A vertical shaft, 44.94 mm in diameter, slides 155 mm and turns up to half a turn at each tool change, a few hundred times a day. Design the lower bearing that guides it: it is held in a steel end plate with a 53 mm seat, 49 mm deep, behind a lip seal that keeps coolant out. An unbalanced tool loads it sideways with about 175 N, grease arrives from the gear case at its inner end, and 200 are needed a year.

The motion is slow and both sliding and turning, which suits a plain bush. I turn it in CuSn12 bronze.

Pressure is only 175 / (45 x 48) = 0.08 MPa, so load does not set the length. The seat does: at 48 mm the bush nearly fills it.

The outside is 53.04 mm, a 0.04 press in the seat, with 0.5 mm chamfers to start it. Pressing closes the bore, so I make it 45.03 to finish near 45.00 and leave 0.06 mm of running play. One groove, 3 wide and 1 deep, runs the full length and carries grease from the case along the shaft.

The part in build123d (millimetres):

```python
"""Front bush."""

from build123d import *

PRESS = 0.04
FRONT_BUSH_L = 48
REAR_BUSH_L = 42
BUSH_WALL = 4
GREASE_W, GREASE_DEPTH = 3, 1  # the groove leads the grease along the bore
SHAFT_D = 45
TAIL_D = 32


def land(d, start, end, first=0.0, last=0.0):
    """One diameter with a chamfer at each end; negative chamfers open a bore."""
    return [(d - 2 * first, start)] * bool(first) + [(d, start + abs(first)), (d, end - abs(last))] + [(d - 2 * last, end)] * bool(last)


def bush_outline(seat, bore, length):
    """The bore is larger by what it closes when the bush is pressed in."""
    return land(seat + PRESS, 0, length, 0.5, 0.5), land(bore + 0.03, 0, length, -0.5, -0.5)


FRONT_BUSH, REAR_BUSH = (bush_outline(d + 2 * BUSH_WALL, d, length) for d, length in ((SHAFT_D, FRONT_BUSH_L), (TAIL_D, REAR_BUSH_L)))


def half_section(outside, inside=None):
    """The face that a turned outline is revolved from."""
    inside = inside or [(0, outside[0][1]), (0, outside[-1][1])]
    with BuildSketch(Plane.XZ) as sketch:
        Polygon(*[(d / 2, z) for d, z in outside + inside[::-1]], align=None)
    return sketch.sketch


outline = FRONT_BUSH

bore, length = min(outline[1])[0], outline[1][-1][1]
with BuildPart() as part:
    revolve(half_section(*outline))
    Box(bore / 2 + GREASE_DEPTH, GREASE_W, length, align=(Align.MIN, Align.CENTER, Align.MIN), mode=Mode.SUBTRACT)

result = part.part
```
